Design the right front knuckle of a toy buggy, 50,000 a year. It turns 20 degrees each way about an upright axis and carries the wheel. Datum: that axis, at the height of the wheel's axle.

- Upper eye in the chassis: bore 3.15 mm, from 3.6 to 6.2 mm above the datum. Lower eye: bore 3.15 mm, from 3.0 to 4.5 mm below.
- Wheel: hub 6 mm long, its middle 10 mm outboard, needing 0.25 mm of float at each end. It runs on a knurled steel pin, 2 mm in diameter and 16 mm long, whose outer end must lie 15.45 mm outboard.
- Tie rod: a 2.9 mm pin comes down 19.5 mm ahead of the axis. Its tip is 1.8 mm below the datum, the rod's underside 1.6 mm above. The rod is 6.5 mm wide there.

Loads: 11 N up at the wheel, or 10 N down at the tie rod's pin. All bearings run dry.

Pivots, arm and axle seat all meet at one barrel, so one acetal moulding does the job and runs dry in its eyes. One slide forms the axle's bore.

The barrel is 7 mm across and leaves 0.15 mm to each eye. Pins of 2.9 mm stand on both ends, with a ring-shaped well round each to thin the plastic. The lower pin has the larger chamfer, 0.6 mm.

The axle's bore is 1.98 mm and 7.3 mm deep. It runs 0.55 mm past the pivot axis, so that the pin's end position comes from the floor. A 4.4 mm collar ends 6.75 mm out, which gives the hub its float.

The arm is 2.9 mm thick. A push of 10 N bends it at the barrel with 10 x 16 = 160 N mm: about 34 MPa for the flat arm. A rib 1.3 mm wide and 1.8 mm high brings that to 25 MPa. It stops short of the tie rod.

The model, in build123d:

```python
"""Right knuckle. About its kingpin, with the stub axle at z = 0."""

from itertools import pairwise
from build123d import *

DRAFT = 1
EDGE_BREAK = 0.2
PRESS = 0.02
RUN = 0.25
LEAD_IN = 0.3
WIDE_LEAD_IN = 0.6
FRONT_Z = 19.7
FRONT_Y = 40
FRONT_HUB_L = 6
FRONT_FLOAT = 0.25
CAP_SEAT = 2.2
DECK_LOW = 23.3
RIB_T = 1.3
KINGPIN_Y = 30
PIN_D = 2.9
ARM_L = 19.5
PLATE_TOP = 16.7
BARREL_D, BARREL_WELL_D, BARREL_WELL, FLOAT = 7, 5, 1, 0.15
KINGPIN_LOW, KINGPIN_TOP = 14.6, 26.3
ARM_ROOT_W, ARM_W, ARM_LOW, ARM_TOP, ARM_EYE_D, ARM_RIB_L, ARM_RIB_TOP = 3.6, 2.4, 18.2, 21.1, 6.5, 15.8, 22.9
STUB_COLLAR_D, STUB_L = 4.4, 16
STUB_SHOULDER, CAP_Y = FRONT_Y - KINGPIN_Y - FRONT_HUB_L / 2 - FRONT_FLOAT, FRONT_Y + FRONT_HUB_L / 2 + FRONT_FLOAT
STUB_SEAT = CAP_Y + CAP_SEAT - STUB_L - KINGPIN_Y  # the stub axle's inner end, from the kingpin; the cap stops on its outer end
AXLE_D = 2


def level(z):
    return Plane.XY.offset(z)


def flipped(points):
    return [(x, -y) for x, y in points]


def whole(half):
    """An outline from its right half."""
    return half + [p for p in flipped(half)[::-1] if p[1]]


def outline(points, radius=0):
    """A polygon with rounded corners, facing up."""
    turn = sum(a[0] * b[1] - b[0] * a[1] for a, b in pairwise([*points, points[0]]))
    with BuildSketch() as shape:
        Polygon(*(points if turn > 0 else points[::-1]), align=None)
        if radius:
            fillet(shape.vertices(), radius)
    return shape.sketch


def lead_in(diameter, size=LEAD_IN):
    """The chamfer at the mouth of a hole that runs from z = 0 downward."""
    with BuildPart() as mouth:
        Cone(diameter / 2, diameter / 2 + size, size, align=(Align.CENTER, Align.CENTER, Align.MAX))
    return mouth.part


low, top = PLATE_TOP + FLOAT - FRONT_Z, DECK_LOW - FLOAT - FRONT_Z
with BuildPart() as knuckle:
    with BuildSketch() as barrel:
        Circle(BARREL_D / 2)
    extrude(amount=top, taper=DRAFT)
    extrude(barrel.sketch, amount=low, taper=DRAFT)
    with BuildSketch(level(ARM_LOW - FRONT_Z)):
        add(outline(whole([(0, ARM_ROOT_W / 2), (-ARM_L, ARM_W / 2)])))
        with Locations((-ARM_L, 0)):
            Circle(ARM_EYE_D / 2)
            Circle((PIN_D + RUN) / 2, mode=Mode.SUBTRACT)
    extrude(amount=ARM_TOP - ARM_LOW)
    with Locations((-ARM_L, 0, ARM_TOP - FRONT_Z)):
        add(lead_in(PIN_D + RUN), mode=Mode.SUBTRACT)
    with BuildSketch(Plane.XZ):  # rib on the arm
        add(outline([(0, ARM_TOP - FRONT_Z), (0, ARM_RIB_TOP - FRONT_Z), (-BARREL_D, ARM_RIB_TOP - FRONT_Z), (-ARM_RIB_L, ARM_TOP - FRONT_Z)]))
    extrude(amount=RIB_T / 2, both=True)
    with BuildSketch(Plane.XZ):
        Circle(STUB_COLLAR_D / 2)
    extrude(amount=-STUB_SHOULDER)
    for face, way in ((top, -1), (low, 1)):  # core-outs
        with BuildSketch(level(face)):
            Circle(BARREL_WELL_D / 2)
        extrude(amount=way * BARREL_WELL, mode=Mode.SUBTRACT)
    with BuildSketch(level(KINGPIN_LOW - FRONT_Z)):
        Circle(PIN_D / 2)
    extrude(amount=KINGPIN_TOP - KINGPIN_LOW)
    ends = knuckle.edges().filter_by(GeomType.CIRCLE).group_by(Axis.Z)
    chamfer(ends[0], WIDE_LEAD_IN)
    chamfer(knuckle.edges().group_by(Axis.Z)[-1], LEAD_IN)
    with Locations(Pos(0, STUB_SHOULDER) * Rot(-90, 0, 0)):  # the stub axle's seat
        CounterSinkHole((AXLE_D - PRESS) / 2, AXLE_D / 2 + EDGE_BREAK, STUB_SHOULDER - STUB_SEAT)

result = knuckle.part
```
